One section of our parcel incline is 2,743 mm long and needs a wall on each side; one pattern should serve both. Parcels up to 300 high may ride on one another, which puts the middle of the upper one 455 above the bed. None may topple off. Someone may also push outward on the top edge with 500 N.

The wall bears on the bed's side, which is 89 deep. Measured from the bed's top and from either end, the bed has holes for M10 carriage bolts at 56, 105, 305 and 914, in rows 28 and 70 below. A roller's M8 screw passes at 760, 58 below, and shifts 12 along the belt.

End flanges 5 thick, 41 wide and 610 high close both ends and bolt to the neighbouring walls. Ribs 32 deep stand on the outside, 610 from each end. Accessories hang on M6 bolts along the top, about 305 apart. Yearly quantity: 600.

The neighbouring end flanges set the height at 610 above the bed, which leaves 155 above the middle of a parcel that rides on another.

The wall is one sheet of 2.5 mm S235, laser-cut, folded and powder-coated. It reaches 89 down over the bed's side, so both bolt rows pass through it. It is 2,733 long, which leaves 5 at each end for the end flanges.

The top folds outward by 41, as wide as the end flanges, and then down by 22. This channel stiffens the long free edge against a push; 500 N on it is still to be tested. Folding it outward keeps the parcels' side smooth. The lip has 6.6 holes for accessories. An even spacing of 305 would put two of them 610 from the ends, where a rib stands 4 behind the lip, and an M6 nut alone is 5 high. Both therefore lie 25 nearer mid-length, at 635 from the section's ends, which leaves 330 and 279 to the holes beside them.

The bolt holes are 11 mm square to clear the carriage bolts' necks, which the bed's 3 mm side holds and which reach only 0.5 into the wall. The roller slots are 9 wide, with 12 of travel. All holes are symmetrical about mid-length, so the wall turns end for end to suit either side. Three slots of 67 x 5 lie 10 below bed level.

The part in CadQuery (millimetres):

```python
"""Wall 9 ft."""

import cadquery as cq

CLEAR = {4: 4.5, 5: 5.5, 6: 6.6, 8: 9, 10: 11, 12: 13.5, 16: 17.5}
BED_9_L = 2743
BED_X = 470
BED_D = 89
ROWS = (-28, -70)  # bolt rows in the bed's side
SPLICE_BOLTS = (56, 105)  # from a bed's end
BED_9_BOLTS = (305, 914)
BED_9_ROLLER = 760
WALL_T = 2.5
WALL_H = 610
CAP_W, CAP_LIP = 41, 22  # top flange and its lip
BAR_T = 5
LIP_HOLE_Z, LIP_HOLE_PITCH, LIP_END_HOLES = WALL_H - 14, 305, (51, 89)  # for accessories
LIP_RIB_HOLE = 635  # from a section's end, so that its nut clears the rib at 610
TAB_SLOT, TAB_SLOT_Y, TAB_SLOT_Z = (62, 5), 495, -10
ROLLER_Z = -58
TRACKING = 12  # travel of a roller's end in its slot


def side(x):
    """The upright plane along the belt at x; its sketches are in y and z."""
    return cq.Workplane("YZ", origin=(x, 0, 0))


def from_ends(length, distances):
    return sorted({y for d in distances for y in (d, length - d)})


def evenly(first, last, gaps):
    return [first + (last - first) * k / gaps for k in range(gaps + 1)]


def pairs(places):
    return [(y, z) for y in places for z in ROWS]


length = BED_9_L
bolts = pairs(from_ends(length, (*BED_9_BOLTS, *SPLICE_BOLTS)))
roller = BED_9_ROLLER
depth = BED_D

y0, y1 = BAR_T, length - BAR_T
spread = evenly(0, length, round(length / LIP_HOLE_PITCH))
spread[2], spread[-3] = from_ends(length, [LIP_RIB_HOLE])  # these two would lie in front of the ribs
places = [*from_ends(length, LIP_END_HOLES), *spread[1:-1]]
tabs = [(y, TAB_SLOT_Z) for y in (TAB_SLOT_Y, length / 2, length - TAB_SLOT_Y)]

# folded sheet: web, top flange and lip
r_in, r_out = WALL_T, 2 * WALL_T  # radii of the bends
sheet = (
    cq.Workplane("XZ", origin=(0, y0, 0))
    .moveTo(BED_X, -depth)
    .lineTo(BED_X, WALL_H - r_out)
    .tangentArcPoint((r_out, r_out))
    .lineTo(BED_X + CAP_W - r_out, WALL_H)
    .tangentArcPoint((r_out, -r_out))
    .lineTo(BED_X + CAP_W, WALL_H - CAP_LIP)
    .lineTo(BED_X + CAP_W - WALL_T, WALL_H - CAP_LIP)
    .lineTo(BED_X + CAP_W - WALL_T, WALL_H - r_out)
    .tangentArcPoint((-r_in, r_in))
    .lineTo(BED_X + r_out, WALL_H - WALL_T)
    .tangentArcPoint((-r_in, -r_in))
    .lineTo(BED_X + WALL_T, -depth)
    .close()
    .extrude(-(y1 - y0))
)

# square holes for the necks of carriage bolts
square_holes = (
    cq.Sketch()
    .push(bolts)
    .rect(CLEAR[10], CLEAR[10])
    .reset()
    .vertices()
    .fillet(1)
)
bolt_holes = side(BED_X).placeSketch(square_holes).extrude(WALL_T)
lip_holes = (
    side(BED_X + CAP_W)
    .pushPoints([(y, LIP_HOLE_Z) for y in places])
    .circle(CLEAR[6] / 2)
    .extrude(-WALL_T)
)
roller_slots = (
    side(BED_X)
    .pushPoints([(y, ROLLER_Z) for y in from_ends(length, [roller])])
    .slot2D(TRACKING + CLEAR[8], CLEAR[8])
    .extrude(WALL_T)
)
tab_slots = (
    side(BED_X)
    .pushPoints(tabs)
    .slot2D(TAB_SLOT[0] + TAB_SLOT[1], TAB_SLOT[1])
    .extrude(WALL_T)
)

result = sheet.cut(bolt_holes).cut(lip_holes).cut(roller_slots).cut(tab_slots)
```
